- Holds four loose pins from behind in a 400 V, 32 A plug, keeps them from turning and keeps stray strands from the next pole.
- All depths start at the rear face of the plug's floor.
- Pin barrels: three of 10 mm and one of 12 mm, at 90 degrees on a 25 mm circle, from 5 to 28 mm deep. They need 0.15 mm of play a side and 0.3 mm lengthwise.
- Guides on the floor: 10.4 and 12.4 mm across, 5 mm long, round the pins.
- Central boss: 8 mm across, 10 mm long, for a 3.5 x 13 mm screw with a 6.6 mm head.
- Two terminal screws a pin point outward, 15 and 23.5 mm deep, with 8 mm heads out to 25.9 mm from the axis. A driver reaches them from the side.
- Cores up to 6 mm² enter from the rear.
- Housing bore: 52.9 mm.
- Push on the pins: 150 N in all.
- Quantity: 200,000 a year.

The pins push rearward with 150 N, and warm screws and cores lie close by. I choose glass-filled, flame-retardant PA6 for stiffness when warm.

A 2 mm disc, 51 mm across, closes the rear. The height adds up from the neighbours: 5 mm of guide, 23 mm of barrel, 0.3 mm of play and the disc, or 30.3 mm.

Each pole has a walled pocket that also fits over its guide, so the larger earth pocket fits in one position only. From it an 8.4 mm channel runs outward. Its walls pass the screw heads by 0.2 mm a side, stop the pin from turning and leave the driver's path open.

Pockets and channels open toward the floor, so a plain two-plate injection mould releases them. Draft thins their walls from 2 to 1.4 mm. The central screw bears on a 3 mm web; round its head the shear is 150 / (2π x 3.3 x 3) = 2.4 MPa. Funnels in the disc narrow from 8 to 6.4 mm to lead the cores in.

The part in CadQuery (millimetres):

```python
"""Contact carrier. A disc with a walled pocket and screw channel for each pole, round a hub for the central screw.

Z = 0 is the disc's rear face; Z rises toward the plug's floor, which lies at Z = 30.3.
"""

from math import radians, tan
import cadquery as cq

DRAFT = 0.6
PLAY = 0.2
PIN_CIRCLE_R, PHASE_D, EARTH_D = 12.5, 6, 8
POLES = {0: EARTH_D, 90: PHASE_D, 180: PHASE_D, 270: PHASE_D}
GUIDE_L = 5
BOSS_R = 4
BOSS_L = 10
SHOULDER = 2
BARREL_L = 23
SCREW_HEAD_D = 8
CARRIER_R, CARRIER_WALL, HUB_R, WEB_T, ENTRY_R = 25.5, 2, 6.6, 3, 3.2
FLOAT, END_FLOAT = 0.15, 0.3  # the pins' play, a side and lengthwise
CARRIER_H = GUIDE_L + BARREL_L + END_FLOAT + CARRIER_WALL
WEB_Z = CARRIER_H - BOSS_L - WEB_T

depth, channel_w = CARRIER_H - CARRIER_WALL, SCREW_HEAD_D + 2 * PLAY
deck = (0, 0, CARRIER_WALL)

carrier = cq.Workplane("XY").circle(CARRIER_R).extrude(CARRIER_WALL, taper=1)
carrier = carrier.union(cq.Workplane("XY", origin=deck).circle(HUB_R).extrude(depth, taper=DRAFT))

for grow, reach, taper, combine in (
    (CARRIER_WALL, -1.2, DRAFT, cq.Workplane.union),
    (0, 0, -DRAFT, cq.Workplane.cut),
):
    for angle, d in POLES.items():
        r = d / 2 + SHOULDER + FLOAT + grow
        cone = cq.Solid.makeCone(
            r, r - depth * tan(radians(taper)), depth, cq.Vector(PIN_CIRCLE_R, 0, CARRIER_WALL)
        )
        carrier = combine(carrier, cq.Workplane(obj=cone).rotate((0, 0, 0), (0, 0, 1), angle))
    channels = (
        cq.Workplane("XY", origin=deck)
        .polarArray(PIN_CIRCLE_R, 0, 360, len(POLES))
        .rect(CARRIER_R - PIN_CIRCLE_R + reach, channel_w + 2 * grow, centered=(False, True))
        .extrude(depth, taper=taper)
    )
    carrier = combine(carrier, channels)

# Well for the screw's head, its hole, and the socket for the boss
well = (
    cq.Workplane("XZ")
    .polyline([(0, 0), (BOSS_R + 0.3, 0), (BOSS_R + 0.1, WEB_Z), (1.9, WEB_Z), (1.9, WEB_Z + WEB_T),
               (BOSS_R + 0.1, WEB_Z + WEB_T), (BOSS_R + 0.3, CARRIER_H), (0, CARRIER_H)])
    .close()
    .revolve(360, (0, 0, 0), (0, 1, 0))
)
carrier = carrier.cut(well)

# Funnels for the cores
funnel = cq.Solid.makeCone(ENTRY_R + 0.8, ENTRY_R, CARRIER_WALL)
funnels = (
    cq.Workplane("XY")
    .polarArray(PIN_CIRCLE_R, 0, 360, len(POLES))
    .eachpoint(lambda loc: funnel.moved(loc), True)
)
carrier = carrier.cut(funnels)

result = carrier
```
